A robot's rocker swings by 20° each way on a fixed 20 mm shaft, through two sealed bearings of 20 x 42 x 12 mm, and we need the body between bearings and rocker, twenty a year. From its inner end, the bearings start at 0 and 56 mm. An encoder ring lies at 0 to 8 mm, a lever at 15.9 to 23.9, and two cheek plates at 33.9 to 41.9 and 64.1 to 72.1; all have 52 mm bores. The lever has clearance holes, and the inner cheek threads, for four M5 screws on a 64 mm circle at 45°. The wheels load the rocker with up to 450 N, 133 mm from the inner end, and the lever takes 1.1 kN from a level tie rod, 8.3 mm from the inner end.

Everything but the four screw holes is round about one axis, so the hub is turned from 6061 in two chuckings, the second in bored soft jaws to keep the two bearing seats in line. The holes are drilled afterwards.

The wheels' load hangs outside both bearings. From it the outer one takes 450 x 127/56 = 1,020 N, and the inner one 450 x 71/56 = 570 N. The tie rod pulls square to that, almost wholly on the inner one, with 1,100 x 53.7/56 = 1,055 N, which makes 1,200 N there. A 6004 carries either easily. The barrel is 51.96 mm for the 52 mm bores and 72 mm long, so it pilots the outer cheek too. It leaves 5 mm of wall round the bearings.

The seats are 41.98 mm, a light press, and a 37 mm bore between them leaves the shoulders. The outer seat is 16 mm deep, since its bearing must start at 56 mm.

A flange 76 mm across fills the 10 mm between lever and inner cheek. Four 5.5 mm holes let one set of screws clamp lever, flange and cheek together.

The part in FreeCAD (millimetres):

```python
"""Rocker hub."""

import math
import FreeCAD as App
import Part
from FreeCAD import Vector

LEG_X = 150
LEG_T = 20
FORK = LEG_T + 2.2  # between the cheeks of every pivot: leg, two bush flanges and play
ROCKER_T = 8
ROCKER_BOSS_R = 38
ROCKER_IN = LEG_X - FORK / 2 - ROCKER_T
ROCKER_HUB_D, ROCKER_HUB_BORE, ROCKER_FLANGE_T, ROCKER_PCD = 51.96, 37, 10, 64
ROCKER_HUB_X, ROCKER_HUB_L, ROCKER_SPAN = 97, 72, 56
ROCKER_BEARING = (20, 42, 12)  # 6004
SEAT_TIGHT = 0.02
CLEARANCE = {3: 3.4, 4: 4.5, 5: 5.5, 6: 6.6, 8: 9}  # ISO 273, medium
LEAD_IN = 0.5


def sin(degrees):
    return math.sin(math.radians(degrees))


def cos(degrees):
    return math.cos(math.radians(degrees))


def ring_of(count, diameter, first=0):
    """Points evenly spaced on a circle."""
    return [(diameter / 2 * cos(first + 360 * k / count), diameter / 2 * sin(first + 360 * k / count)) for k in range(count)]


def turned(profile):
    """A profile of (radius, z) revolved about Z."""
    points = [Vector(r, 0, z) for r, z in profile]
    face = Part.Face(Part.makePolygon(points + points[:1]))
    return face.revolve(Vector(0, 0, 0), Vector(0, 0, 1), 360)


def seated_bore(bearing, bore, span, length, tight=SEAT_TIGHT, play=0):
    """The inside of a housing with a bearing seat at each end, from the top down."""
    seat, shoulder = (bearing[1] - tight) / 2, span - play
    return [(seat + LEAD_IN, length), (seat, length - LEAD_IN), (seat, shoulder), (bore / 2, shoulder), (bore / 2, bearing[2]), (seat, bearing[2]), (seat, LEAD_IN), (seat + LEAD_IN, 0)]


ROCKER_SCREWS = ring_of(4, ROCKER_PCD, 45)
ROCKER_FLANGE_AT = ROCKER_IN - ROCKER_FLANGE_T - ROCKER_HUB_X
ROCKER_HUB_OUTSIDE = [(ROCKER_HUB_D / 2 - LEAD_IN, 0), (ROCKER_HUB_D / 2, LEAD_IN), (ROCKER_HUB_D / 2, ROCKER_FLANGE_AT), (ROCKER_BOSS_R, ROCKER_FLANGE_AT), (ROCKER_BOSS_R, ROCKER_FLANGE_AT + ROCKER_FLANGE_T),
                      (ROCKER_HUB_D / 2, ROCKER_FLANGE_AT + ROCKER_FLANGE_T), (ROCKER_HUB_D / 2, ROCKER_HUB_L - LEAD_IN), (ROCKER_HUB_D / 2 - LEAD_IN, ROCKER_HUB_L)]
ROCKER_HUB_INSIDE = seated_bore(ROCKER_BEARING, ROCKER_HUB_BORE, ROCKER_SPAN, ROCKER_HUB_L)

blank = turned(ROCKER_HUB_OUTSIDE + ROCKER_HUB_INSIDE)
holes = [Part.makeCylinder(CLEARANCE[5] / 2, ROCKER_FLANGE_T, Vector(x, y, ROCKER_FLANGE_AT)) for x, y in ROCKER_SCREWS]
hub = blank.cut(holes)

result = hub
Part.show(result)
```
